A soil hood behind a digging machine is held by two brackets. In each, one arm joins a square cross tube to the hood. Datum: the tube's centre, seen from the side; rearward and up are positive, in mm.

- The tube is 40 square with 6 mm corner radii. A sheet lies flat against its front face, which must stay free.
- The arm is brought onto the tube from behind.
- A pad under the hood slopes 40 degrees, rising toward the front. The arm meets it from (210, 273) to (239, 249).
- A stay from the hood laps the arm's side, with M12 bolts at (204, 235) and (148, 169).
- When the hood's tail drags on the ground, the arm carries up to 750 N m at the tube.
- Soil and stones strike it.
- 400 a year.

The moment is greatest at the tube, and a butt weld on the rear face alone would take all of it on a 40 mm seam. So the arm forks round the tube and is welded to its top, back and underside. The mouth is 40.4 mm high, to slide on from behind. Both jaws stop 6 mm short of the front face, where the tube's corner begins, so the sheet still lies flat.

The arm is 10 mm S235, laser cut. Beside the tube it is 68 mm wide: 750,000 / 7,700 = 97 MPa. It narrows toward the hood and ends in an edge 38 mm long, cut to the pad's slope. At the lower bolt hole it is 49 mm wide; even if the full moment reached that far, the stress would be about 190 MPa, below yield.

The bolt holes are 13.5 mm, which gives the welded hood some play to line up.

CAD program (CadQuery, mm):

```python
"""Hood arm.

The finished plate has its origin at the tube's centre, with y up and x forward, so the brief's rearward places are negative in x.
HOOD_TOP and STUB are places on the whole machine, also forward and up; the last step moves the tube's centre to the origin.
"""

import math
import cadquery as cq


def toward(centre, distance, angle):
    return (centre[0] + distance * math.cos(math.radians(angle)), centre[1] + distance * math.sin(math.radians(angle)))


CLEAR = {3: 3.2, 4: 4.5, 6: 6.6, 8: 9, 10: 11, 12: 13.5, 16: 17.5}
HOOD_TOP, HOOD_SLOPE, HOOD_T = (-726, 812), 40, 5
STUB = (-545, 495)
STUB_SIZE = 40
STUB_WALL = 3
HOOD_ARM_T = 10
PAD_T = 10
ARM_JAW, ARM_JAW_TIP, ARM_PLAY = 24, 6, 0.4  # each arm forks round its stub and is welded to the top, back and underside
STAY_BOLTS = [(-70, -48), (-70, -135)]


def from_hood(along, off=0.0):
    return toward(toward(HOOD_TOP, along, HOOD_SLOPE), off, HOOD_SLOPE + 90)


under, gap = -HOOD_T - PAD_T, STUB_SIZE / 2
back, tip, top, low = STUB[0] - gap, STUB[0] + gap - 2 * STUB_WALL, STUB[1] + gap, STUB[1] - gap - ARM_PLAY
jaw = [(back, low - ARM_JAW), (tip, low - ARM_JAW_TIP), (tip, low), (back, low)]
shape = [(tip, top), from_hood(-50, under), from_hood(-88, under), (back - 34, STUB[1] - 6), *jaw, (back, top)]
arm = (
    cq.Workplane("XY")
    .polyline(shape)
    .close()
    .pushPoints([from_hood(*spot) for spot in STAY_BOLTS])
    .circle(CLEAR[12] / 2)
    .extrude(HOOD_ARM_T)
)

result = arm.translate((-STUB[0], -STUB[1], 0))
```
